The upper end of a vertical ball screw turns in two ball bearings, stacked in an aluminium block. Something must keep their outer rings down in the seat.

Datum: the screw's axis, on the block's top.
- Bearings: 26 mm outside, 10 mm bore. The upper one stands 0.4 mm proud of the block. Its outer ring is solid from 21.2 mm diameter outward; shield and inner ring lie inside that and must not be touched.
- A lock nut, 18.5 mm over its corners, turns with the screw just above the bearings.
- A coupling, 25 mm across, turns 9.4 mm above the block.
- The block's top reaches 24 mm to either side and 19 mm to the front, and may be tapped outside the seat.
- The screw can push upward with 330 N.
- Dry, indoors; 200 a year.

A flat plate is enough: 34 x 34 mm, laser-cut from galvanised sheet and tumbled. It is drawn in 2 mm DX51D, which its own screws would bend; it must be 3 mm S250GD. It needs no coating in a dry place.

The hole in the middle decides whether it works. At 22 mm it presses on the outer ring over a band 2 mm wide, stays clear of the shield, and leaves the lock nut free to turn.

Because the bearing stands 0.4 mm proud, the plate never rests on the block. The screws' pull therefore goes into the rings, as long as the seat is less than 0.4 mm too deep.

Four M3 screws sit on a 24 mm square, 17 mm from the axis and outside the 26 mm seat. The plate is weakest at the middle of each side, where the hole leaves 6 mm. On either half of the plate two screws pull at 12 mm from the middle line, and the ring, pressing evenly round its edge, pushes back at 8.3 mm on average. So each side bends under one screw's pull at 3.7 mm. Under 330 N each screw carries 83 N, which gives about 77 MPa. The screws' own pull bends the same sides, and far harder: at the usual 1 N m an M3 pulls with about 1.7 kN, which bends the plate for good. Even at 0.25 N m beyond the torque at which it runs in, it pulls with about 420 N, which gives about 390 MPa, and 2 mm of DX51D does not bear that. So the plate as drawn is too weak. It must be 3 mm thick, from S250GD, which yields at 250 MPa or more; 420 N then gives about 170 MPa. M3 x 8 screws still reach 4.6 mm into the block. The usual 1 N m would bend this plate too, so tighten each screw only 0.25 N m beyond the torque at which it runs in. The four together hold the rings down with about 1.7 kN, five times the load. The sides, at 17 mm, stay within the block's front edge. The corners are rounded by 4 mm.

CAD program (CadQuery, mm):

```python
"""Bearing retainer. z = 0 is its underside, which lies on the upper bearing, 0.4 mm above the block's top."""

import cadquery as cq

CLEAR = {3: 3.4, 4: 4.5, 5: 5.5, 6: 6.6, 8: 9}
RETAINER_HOLES = 12
RETAINER_T = 2

result = (
    cq.Workplane("XY")
    .rect(34, 34)
    .extrude(RETAINER_T)
    .edges("|Z")
    .fillet(4)
    .cut(cq.Workplane("XY").circle(22 / 2).extrude(RETAINER_T))
    .cut(
        cq.Workplane("XY")
        .rarray(2 * RETAINER_HOLES, 2 * RETAINER_HOLES, 2, 2)
        .circle(CLEAR[3] / 2)
        .extrude(RETAINER_T)
    )
)
```
